A robot carrier's motor driver and five small electronic modules should be built up on the bench and go into the body as one unit. The body's floor has closed M6 threads at (±139, ±60) mm from this part's centre. The top opening is 302 mm wide. The driver stands on two cooling rails with M4 screws at x = -97 and 27, y = ±91, and its heat has to spread from there. The modules have M4 screws at x = 65 and 117, in rows at y = 72, 32, 1, -39 and -76. Nothing can be reached from below once the unit is in. One per vehicle, 100 a year.

Screws must hold without a hand underneath, so the plate carries pressed-in M4 nuts in fourteen 5.4 mm holes. The nuts and screw ends need space, so the top is raised: its underside is 16 mm above the floor. Four folds in one sheet make the top, two legs and two feet.

The top is 256 x 200 mm, and over the feet the plate is 298 mm wide, which passes the 302 mm opening. The feet have 7 mm holes for the M6 bolts, so the floor's threads needn't be exact. The material is 2 mm 5052 aluminium, laser cut and folded. It carries the driver's heat away from the rails far better than steel would, and it stays bare so that no paint lies in the joint.

The model, in CadQuery:

```python
"""Equipment plate."""

import cadquery as cq

CLEAR = {3: 3.4, 4: 4.5, 5: 5.5, 6: 6.6, 8: 9, 10: 11}  # ISO 273 clearance holes
CLINCH_HOLE = 5.4
SHEET_T = 2
SHELF_L = 200
SHELF_W = 256
SHELF_H = 18
SHELF_FOOT = 149
SHELF_BOLTS = [(x, y) for x in (-139, 139) for y in (-60, 60)]
DRIVER_X = -35
BOARD_SCREW_X = 62
RAIL_SCREW_Y = (-91, 91)
MODULE_X = 91
MODULE_EARS = 26
MODULES = (72, 50, 24), (32, 22, 16), (1, 32, 18), (-39, 40, 20), (-76, 26, 14)  # y on the shelf, length, height
SHELF_RAIL_M4 = [(DRIVER_X + s * BOARD_SCREW_X, y) for s in (-1, 1) for y in RAIL_SCREW_Y]
SHELF_MODULE_M4 = [(MODULE_X + s * MODULE_EARS, m[0]) for m in MODULES for s in (-1, 1)]


def both_sides(half):
    """A line that is symmetric about its second axis, from its right half."""
    return [(-x, y) for x, y in half[::-1]] + list(half)


def edges_at(body, corners):
    """The lengthwise edges at these (x, z) corners, on both sides."""
    return body.edges("|Y").filter(
        lambda e: any(abs(abs(e.Center().x) - x) < 0.01 and abs(e.Center().z - z) < 0.01 for x, z in corners)
    )


leg, top = SHELF_W / 2 - SHEET_T, SHELF_H - SHEET_T
section = both_sides([
    (leg, top),
    (leg, 0),
    (SHELF_FOOT, 0),
    (SHELF_FOOT, SHEET_T),
    (leg + SHEET_T, SHEET_T),
    (leg + SHEET_T, SHELF_H),
])
plate = cq.Workplane("XZ").polyline(section).close().extrude(SHELF_L / 2, both=True)

# bends: inside radius, then outside radius
plate = edges_at(plate, [(leg, top), (leg + SHEET_T, SHEET_T)]).fillet(SHEET_T)
plate = edges_at(plate, [(leg, 0), (leg + SHEET_T, SHELF_H)]).fillet(2 * SHEET_T)

result = (
    plate.faces(">Z").workplane(origin=(0, 0, SHELF_H))
    .pushPoints(SHELF_BOLTS).hole(CLEAR[6] + 0.4)
    .pushPoints(SHELF_RAIL_M4 + SHELF_MODULE_M4).hole(CLINCH_HOLE)
)
```
